In each of a robot's two 48 V traction circuits, current must pass from the main fuse to the contactor beside it. Both have M8 studs that rise from 20 mm round seats at the same height. With the fuse's stud as datum, the contactor's stud is 73 mm across and 61 mm back. The contactor's other terminal, at a different potential when open, has a 20 mm seat too, 32 mm forward of the first. The circuit runs at 115 A, and the fuse is rated 200 A. The compartment is sealed and has no fan, so heat is unwelcome; vibration is constant. Sixty are needed a year.

The studs are 95.1 mm apart and level, so a flat strip does the job with no bend. Copper keeps it small and cool. It is laser cut from 3 mm sheet, then tumbled and tin plated, so that the contact faces do not tarnish.

The strip is 24 mm wide and covers the 20 mm seats all round. Its section is 72 mm², which means 2.8 A/mm² at 200 A. The resistance between the studs is about 0.023 mΩ, so it gives off only 0.9 W at that current. Beside each 9 mm hole 45 mm² remains, but there the seat and nut share the current.

Width is limited by the contactor's other terminal. Its axis lies 24.6 mm from the strip's centre line, which leaves 2.6 mm between the strip's edge and that seat. Round ends keep the corners away from neighbouring cables.

CAD program (FreeCAD, mm):

```python
"""Bus bar."""

import math
import FreeCAD as App
import Part
from FreeCAD import Vector

CLEAR = {3: 3.4, 4: 4.5, 5: 5.5, 6: 6.6, 8: 9, 10: 11, 12: 13.5, 16: 17.5}
FUSE, CONTACTOR, FUSE_STUD, CONTACTOR_STUD = (35, 720), (108, 705), 30, 16
LUG_T = 3
BUS_STUDS = [(FUSE[0], FUSE[1] + FUSE_STUD), (CONTACTOR[0], CONTACTOR[1] - CONTACTOR_STUD)]


def holes(places, diameter):
    return [Part.makeCylinder(diameter / 2, LUG_T + 2, Vector(x, y, -1)) for x, y in places]


span = math.dist(*BUS_STUDS)
r = 24 / 2
outline = Part.Wire([
    Part.LineSegment(Vector(0, -r, 0), Vector(span, -r, 0)).toShape(),
    Part.Arc(Vector(span, -r, 0), Vector(span + r, 0, 0), Vector(span, r, 0)).toShape(),
    Part.LineSegment(Vector(span, r, 0), Vector(0, r, 0)).toShape(),
    Part.Arc(Vector(0, r, 0), Vector(-r, 0, 0), Vector(0, -r, 0)).toShape(),
])
bar = Part.Face(outline).extrude(Vector(0, 0, LUG_T))
bar = bar.cut(holes([(0, 0), (span, 0)], CLEAR[8]))

result = bar
Part.show(result)
```
